- Foremost cross frame of a small sailboat's hull; it holds the thin sides apart and locates the lengthwise timbers.
- Fore face at station 98 (mm aft of the stem). Heights are from the deck's top; the deck's underside is at -3.5.
- Hull inside: about 40 mm from the centre line near the deck and 26 mm at -70. The sides open aft at about 22 degrees. Bonded to them.
- King plank, 44 wide and 6 thick, lies against the deck's underside and crosses the frame.
- Two deck-edge strips, 10 wide and 12 high, start at the fore face, against deck and hull.
- A level web, 3 thick, has its underside at -70 and reaches the frame with a tenon 10 wide on the centre line.
- Up to 240 N sideways from the plank when a gust loads the mast.
- Damp, sometimes salt bilge. Ten needed a year.

The steep flare is the problem here. Over a 6 mm thickness the hull widens by about 2.5 mm a side, so a square-edged plate would touch on one face only and leave a thick wedge of glue. I cut the frame by laser from 6 mm plywood to its wider face, then bevel the edge on the router to follow the hull, with 0.1 mm left for the bond.

It runs from the deck's underside down to -70 and has no opening, being so small. The top has a notch of 44.4 by 6 mm for the plank and a 12 mm deep one at each corner for the strips. A notch of 10.4 by 3.1 mm in the lower edge straddles the web's tenon. So the parts locate each other on the bench.

At 240 N the plank bears on a 6 by 6 mm notch edge with 6.7 MPa. The weak spot is the horn between this notch and the strip's, only 4.9 mm wide. Pushed 3 mm above its root, it alone would see 30 MPa in bending and 8 MPa in shear, too near to what plywood bears. So the plank must be glued to the notch's floor as well: 44 by 6 mm carries the 240 N with 0.9 MPa, even without help from the deck. Varnish seals the wood, and the glued faces are masked.

CAD program (CadQuery, mm):

```python
"""Bow frame, laid flat: x to starboard, y up from the deck's top, z aft from the fore face."""

import cadquery as cq

DEPTH = 600
DECK_SLOPE = 3  # the deck falls aft; the waterline is level, 410 above the keel's foot
AFLOAT = cq.Location((0, 0, DEPTH), (0, 1, 0), DECK_SLOPE)
DECK_CORE, DECK_SKIN = 3, 0.25  # plywood, with 200 g/m2 glass cloth in epoxy on each face
DECK_T = DECK_CORE + 2 * DECK_SKIN
SKIN = 0.5
LAMINATE = 0.8
GLUE = 0.1  # bond line
SHELL = SKIN + GLUE + LAMINATE
LAP = 5  # the lines run so far past the centre plane, where each half is trimmed
LINES = [
    (625, -22, 790, 1715, 178, 0.29),
    (560, 8, 790, 1715, 175, 0.29),
    (505, 34, 790, 1680, 172, 0.29),
    (462, 55, 780, 1560, 164, 0.29),
    (430, 70, 755, 1370, 150, 0.30),
    (406, 82, 720, 1195, 133, 0.31),
    (385, 93, 685, 1095, 111, 0.30),
    (365, 124, 650, 1012, 85, 0.28),
    (345, 190, 605, 940, 61, 0.22),
    (320, 262, 565, 888, 45, 0.13),
    (285, 314, 545, 864, 38, 0.05),
    (235, 354, 552, 856, 35, 0.01),
    (170, 397, 572, 856, 34, 0),
    (105, 440, 600, 856, 33, 0),
    (55, 473, 622, 856, 32, 0),
    (22, 494, 636, 856, 31, 0),
    (6, 506, 644, 856, 23, 0),
    (0.7, 511, 647, 856, 9, 0),
    (-0.4, 514, 649, 856, -4, 0),
]
PLY = 6
WEB_T = 3
BOW_WEB_TENON = 10
STRIP_W = 10
STRIP_H = 12
PLANK_W = 44


def faired(rows, v):
    """The row at v on a fair curve that the rows steer."""
    k = min(max(int(v), 0), len(rows) - 2)
    t = v - k
    before = rows[k - 1] if k else [2 * a - b for a, b in zip(rows[0], rows[1])]
    after = rows[k + 2] if k + 2 < len(rows) else [2 * a - b for a, b in zip(rows[-1], rows[-2])]
    weights = ((1 - t) ** 3 / 6, (3 * t**3 - 6 * t * t + 4) / 6, (-3 * t**3 + 3 * t * t + 3 * t + 1) / 6, t**3 / 6)
    return [sum(w * x for w, x in zip(weights, column)) for column in zip(before, rows[k], rows[k + 1], after)]


def hull_point(u, v):
    """The skin on level line v, from u = 0 at its fore end to 1 at its aft end."""
    z, fore, widest, aft, half, entry = faired(LINES, v)
    run = (8 * (widest - fore) / (aft - fore) - 1) / 3 - entry
    along = 3 * entry * u * (1 - u) ** 2 + 3 * run * u * u * (1 - u) + u**3
    return cq.Vector(fore + (aft - fore) * along, 4 * (half + LAP) * u * (1 - u) - LAP, z)


def under_skin(u, v, depth):
    p, step = hull_point(u, v), 0.001
    return p - (hull_point(u + step, v) - p).cross(hull_point(u, v + step) - p).normalized() * depth


def hull_body(depth):
    """The starboard half of the hull as a solid, that far under its skin, before it is trimmed."""
    last, sections = len(LINES) - 1, []
    for level in range(3 * last + 1):
        points = [under_skin(k / 14, level / 3, depth) for k in range(15)]
        if level in (0, 3 * last):
            points = [cq.Vector(p.x, p.y, points[7].z) for p in points]
        a, b = points[0], points[-1]
        back = [b, cq.Vector(b.x + 4 * LAP, -4 * LAP, b.z), cq.Vector(a.x - 4 * LAP, -4 * LAP, a.z), a]
        edges = [cq.Edge.makeSpline(points, parameters=list(range(15)))]
        edges += [cq.Edge.makeLine(p, q) for p, q in zip(back, back[1:])]
        sections.append(cq.Wire.assembleEdges(edges))
    return cq.Solid.makeLoft(sections).moved(AFLOAT.inverse)


def station(body, x, top, bottom):
    """Points up the starboard side of the hull's section at x, laid flat."""
    corners = [(x, 0, top), (x, 200, top), (x, 200, bottom), (x, 0, bottom)]
    window = cq.Face.makeFromWires(cq.Wire.makePolygon(corners, close=True))
    curves = [e for e in window.intersect(body).Edges() if e.geomType() == "BSPLINE"]
    side = max(curves, key=lambda e: e.Length())
    count = int(side.Length() / 12) + 4
    points = [side.positionAt(k / count) for k in range(count + 1)]
    return sorted([(p.y, p.z) for p in points], key=lambda p: p[1])


def outline(side, z):
    """The closed section at height z, with both sides of the centre plane."""
    port = [(-px, py) for px, py in reversed(side)]
    return (
        cq.Workplane("XY", origin=(0, 0, z))
        .spline(side)
        .lineTo(*port[0])
        .spline(port[1:], includeCurrent=True)
        .close()
        .val()
    )


x, bottom = 98, -70
strip_side = station(hull_body(SHELL + GLUE / 2), x, -DECK_T - STRIP_H, -DECK_T - STRIP_H - 1)
strip_edge = max(px for px, py in strip_side) - STRIP_W - 0.5

body = hull_body(SHELL + GLUE)
plate = cq.Workplane(
    obj=cq.Solid.makeLoft([outline(station(body, x + z, -DECK_T, bottom), z) for z in (0, PLY)], True)
)

cut_outs = (
    cq.Workplane("XY")
    .pushPoints([(side * (strip_edge + 15), -DECK_T - STRIP_H + 15) for side in (1, -1)])
    .rect(30, 30)
    .moveTo(0, -DECK_T)
    .rect(PLANK_W + 0.4, 2 * PLY)
    .moveTo(0, bottom)
    .rect(BOW_WEB_TENON + 0.4, 2 * (WEB_T + GLUE))  # straddles the bow web's fore tenon
    .extrude(PLY)
)

result = plate.cut(cut_outs)
```
